An acrylic ring, 73 mm outside and 56 mm inside, turns on the fixed acrylic deck of a desktop robot arm, and this part is the dry sliding surface between them. The ring presses with up to 4 N near 36 mm radius, the servo that turns it is rated at 0.09 N m, and the horn above must stay on its spline, so at most 1 mm of height is free. From the turning axis, the part must let through a servo case of 22.8 × 12.2 mm centred at (5.3, 0), M3 screws at (5.3, ±9.75), and the tips of five M3 screws on a 63 mm circle, one at −90°. Four 4.5 mm bushes with M3 screws stand on it at 25.5 mm radius, 36° either side of the x axis at both ends, and 5.7 mm screw heads pass at (±9.5, ±17.5). Yearly need: 300, with no grease allowed.

Friction decides the material. Acrylic on acrylic, at about 0.8, would take 4 N × 36 mm × 0.8 = 0.115 N m, more than the servo's rating. Acetal at about 0.2 takes 0.029 N m and needs no grease.

A sheet 0.5 mm thick is enough, since the deck supports it everywhere, and it uses half the free height. It is laser-cut as a 72 mm disc, so the ring's track is covered to within 0.5 mm of its edge.

The bushes clamp the disc to the deck through 3.2 mm holes, so it can't turn with the ring. The foot screws come up under the track; 4 mm holes clear their tips. The servo window is 23.2 × 12.3 mm, the collar screws pass through 3.2 mm holes, and four 8 mm holes pass the screw heads.

CAD program (FreeCAD, mm):

```python
"""Slip disc. Acetal on the deck: acrylic that slid on acrylic would take more than the hip's rated torque"""

from math import cos, radians, sin

import FreeCAD as App
import Part
from FreeCAD import Vector

T = 3  # cast acrylic sheet, picked to measure 2.9 to 3.05
CLEAR_D = 3.2  # M3 passes
SERVO_L = 22.8
SERVO_NOSE = 6.1  # from the output axis to the end where the lead leaves
SERVO_MID = SERVO_NOSE - SERVO_L / 2
SPLINE_TOP = 12
WINDOW = (23.2, 12.3)
COLLAR_SCREW_PITCH = 19.5
STANDOFFS = 5
STANDOFF_PCD = 63
SLIP_D = 72
SLIP_T = 0.5
SLIP_HOLE_D = 4  # clears the tip of a standoff
ACCESS_D = 8  # the uprights' screws and their key come up through the deck
GUIDE_PCD = 51
GUIDE_ANGLE = 36  # to either side of the deck's long axis, clear of the standoffs
T_SLOT_X = 9.5
ARM_GAP = 14  # between the upper-arm plates
SERVO_Y = ARM_GAP / 2 + SPLINE_TOP  # outer face of the uprights and of the servo carrier


def polar(r, angle):
    return Vector(r * cos(radians(angle)), r * sin(radians(angle)), 0)


def holes(d, *places):
    """Round holes through the disc, as solids to cut away."""
    return [Part.makeCylinder(d / 2, SLIP_T, place) for place in places]


def circle_of(count, pcd, first=0):
    return [polar(pcd / 2, first + 360 / count * k) for k in range(count)]


def servo_seat(x, y, hole_d):
    """Window for an SG90 case, and the two holes for its collar's screws."""
    length, width = WINDOW
    window = Part.makeBox(length, width, SLIP_T, Vector(x - length / 2, y - width / 2, 0))
    return [window] + holes(
        hole_d,
        Vector(x, y - COLLAR_SCREW_PITCH / 2, 0),
        Vector(x, y + COLLAR_SCREW_PITCH / 2, 0),
    )


T_SCREW_PLACES = [Vector(i * T_SLOT_X, j * (SERVO_Y - T / 2), 0) for j in (-1, 1) for i in (-1, 1)]
DECK_STANDOFFS = circle_of(STANDOFFS, STANDOFF_PCD, -90)
GUIDE_PLACES = [polar(GUIDE_PCD / 2, end + side * GUIDE_ANGLE) for end in (0, 180) for side in (-1, 1)]

disc = Part.makeCylinder(SLIP_D / 2, SLIP_T)
disc = disc.cut(
    servo_seat(-SERVO_MID, 0, CLEAR_D)
    + holes(SLIP_HOLE_D, *DECK_STANDOFFS)
    + holes(CLEAR_D, *GUIDE_PLACES)
    + holes(ACCESS_D, *T_SCREW_PLACES)
)

result = disc
Part.show(result)
```
